This plate joins a robot's wrist, a 40 mm servo motor and a gear. Heights count forward from the wrist face.

- Wrist: Ø66 H7 bore, 3 deep; four M5 screws from behind on a 64 mm square; Ø4 dowel at 180°, 37 from the axis, standing 4 mm proud.
- Motor: its face lies at 0 and measures 55.8 over the corners. Its Ø30 spigot is 3 high, and a Ø27 nose goes on to 13.5. Two M4 screws from behind, on a 46 mm circle at 135° and 315°, reach 5.5.
- Gear: its fixed flange, Ø80 with a Ø60 bore 2.1 deep, lies at 8. Twelve M3 screws from behind, on a 74 mm circle from 15°, end in threads that start at 10.5.

Motor and gear must share one axis within 0.025. Grease fills the gear and may not leak. The plate carries 17 N m of roll, 43 N m of tilt and the motor's heat. We need 5,000 a year.

The plate must centre three neighbours, seal two of them and conduct heat, so I mill it from 6061-T6 plate. The Ø60 spigot, the land under the gear and the Ø30 bore are then turned in one chucking, which keeps them true to each other.

The body is 7 mm thick, 85 across its bowed sides, with a 1 mm land that brings the gear to 8. The M5 threads use the full 7 mm; tilt along a diagonal pulls the most loaded one by 43 / 0.0905 = 475 N. A ring 2.5 high enters the wrist's bore, and its own Ø58 bore clears the motor's corners.

The M3 heads sit in 3.2 mm counterbores, because the wrist covers them. The M4 threads are blind: their core holes stop 1.8 mm short of the grease side at full diameter, and the drill's point 0.8 mm short. Grooves 0.8 deep squeeze 1 mm O-rings by 20% on both faces. The edge also has a notch 6 wide and 3 high.

The part in CadQuery (millimetres):

```python
"""Mounting plate."""

import math
import cadquery as cq

FIT = 0.03  # a pilot's clearance, off the shaft
GEAR_FIT = 0.01  # the clearance of the gear's spigot, off the spigot
LEAD = 0.4  # lead-in chamfer of pilots and seats
PITCH = {2: 0.4, 2.5: 0.45, 3: 0.5, 4: 0.7, 5: 0.8}
CLEAR = {2: 2.4, 2.5: 2.9, 3: 3.4, 4: 4.5}
CORD, GLAND_W, GLAND_H = 1, 1.5, 0.8  # O-ring cord and its groove
FACE_Z = 80.5  # motor face and underside of the plate, above the whole unit's rear end; it is z = 0 in this program
FLEX_Z = 88.5  # underside of the gear's fixed flange, above the same rear end
HEAD_BORE, HEAD_H = 6, 3.2  # counterbore of an M3 socket screw
PLATE_W, PLATE_T, PLATE_BOW, PLATE_CORNER, PLATE_EDGE = 85, 7, 105, 4, 0.4
LAND_H = FLEX_Z - FACE_Z - PLATE_T
WRIST_PITCH, WRIST_THREAD = 64, 5
NOTCH_W, NOTCH_H, NOTCH_X, NOTCH_R = 6, 3, 39, 1.5
SPIGOT_H = 1.5
WRIST_PILOT, WRIST_PILOT_BORE, WRIST_PILOT_H = 66, 58, 2.5  # h7, centres the unit in the wrist
DOWEL_D, DOWEL_H, DOWEL_X = 4, 5, -37  # H7, for the wrist's dowel
GEAR_ORING, MOTOR_ORING = 64, 33
GEAR_D = 80
GEAR_PILOT, GEAR_PCD, GEAR_SCREWS, GEAR_PHASE = 60, 74, 12, 15
FRAME_PCD = 46
MOUNT_ANGLES = (135, 315)
MOUNT_THREAD_H = 6.6
PILOT_D = 30


def polar(d, angle):
    return d / 2 * math.cos(math.radians(angle)), d / 2 * math.sin(math.radians(angle))


def spots(d, angles):
    return [polar(d, a) for a in angles]


def steps(count, first=0):
    return [first + k * 360 / count for k in range(count)]


def rims(part, d, z):
    """The circular edges of diameter d at height z."""
    return part.edges("%CIRCLE").filter(lambda e: abs(e.radius() - d / 2) < 0.005 and abs(e.Center().z - z) < 0.005)


def tube(bore, outside, height):
    """A plain ring that stands on z = 0."""
    return cq.Workplane("XY").circle(outside / 2).circle(bore / 2).extrude(height)


def gland(oring, z):
    """The face groove of an O-ring of that bore, from z upward."""
    return tube(oring + CORD - GLAND_W, oring + CORD + GLAND_W, GLAND_H).translate((0, 0, z))


def drill_depth(thread, depth):
    return depth + 1.6 * PITCH[thread]


def plate_outline():
    side = PLATE_W / 2
    centre = PLATE_BOW - side
    corner = (math.sqrt(2 * PLATE_BOW**2 - centre**2) - centre) / 2
    return (
        cq.Workplane("XY")
        .moveTo(corner, corner)
        .threePointArc((0, side), (-corner, corner))
        .threePointArc((-side, 0), (-corner, -corner))
        .threePointArc((0, -side), (corner, -corner))
        .threePointArc((side, 0), (corner, corner))
        .close()
    )


land = PLATE_T + LAND_H
top, spigot, pilot = land + SPIGOT_H, GEAR_PILOT - GEAR_FIT, WRIST_PILOT - FIT

plate = plate_outline().extrude(PLATE_T).edges("|Z").fillet(PLATE_CORNER)
plate = plate.faces("|Z").edges().chamfer(PLATE_EDGE)

land_r = GEAR_D / 2 + LAND_H
blend = LAND_H * math.sqrt(0.5)
plate = plate.union(
    cq.Workplane("XZ")
    .moveTo(0, 0)
    .lineTo(land_r, 0)
    .lineTo(land_r, PLATE_T)
    .threePointArc((land_r - blend, land - blend), (GEAR_D / 2, land))  # the land's blend
    .lineTo(0, land)
    .close()
    .revolve(360, (0, 0, 0), (0, 1, 0))
)
plate = plate.union(cq.Workplane("XY").circle(spigot / 2).extrude(top))
plate = plate.union(tube(WRIST_PILOT_BORE, pilot, WRIST_PILOT_H).translate((0, 0, -WRIST_PILOT_H)))
plate = plate.pushPoints([(0, 0)]).circle(PILOT_D / 2).cutBlind(top)
plate = plate.newObject(
    rims(plate, spigot, top).vals() + rims(plate, PILOT_D, 0).vals() + rims(plate, pilot, -WRIST_PILOT_H).vals()
).chamfer(LEAD)

plate = plate.pushPoints([(DOWEL_X, 0)]).circle(DOWEL_D / 2).cutBlind(DOWEL_H)
plate = rims(plate, DOWEL_D, 0).chamfer(LEAD)
plate = plate.cut(gland(GEAR_ORING, land - GLAND_H)).cut(gland(MOTOR_ORING, 0))
plate = plate.rarray(WRIST_PITCH, WRIST_PITCH, 2, 2).circle(WRIST_THREAD / 2).cutBlind(top)

# blind: the grease room lies above
mounts = spots(FRAME_PCD, MOUNT_ANGLES)
plate = plate.pushPoints(mounts).circle(4 / 2).cutBlind(MOUNT_THREAD_H)
plate = plate.pushPoints(mounts).circle((4 - PITCH[4]) / 2).cutBlind(drill_depth(4, MOUNT_THREAD_H))

plate = (
    plate.copyWorkplane(cq.Workplane("YX"))
    .pushPoints(spots(GEAR_PCD, steps(GEAR_SCREWS, GEAR_PHASE)))
    .cboreHole(CLEAR[3], HEAD_BORE, HEAD_H)
)
plate = plate.cut(
    cq.Workplane("XY")
    .box(2 * NOTCH_W, NOTCH_W, PLATE_T, centered=(False, True, False))
    .edges("|Z")
    .fillet(NOTCH_R)
    .translate((NOTCH_X, 0, PLATE_T - NOTCH_H))
)

result = plate
```
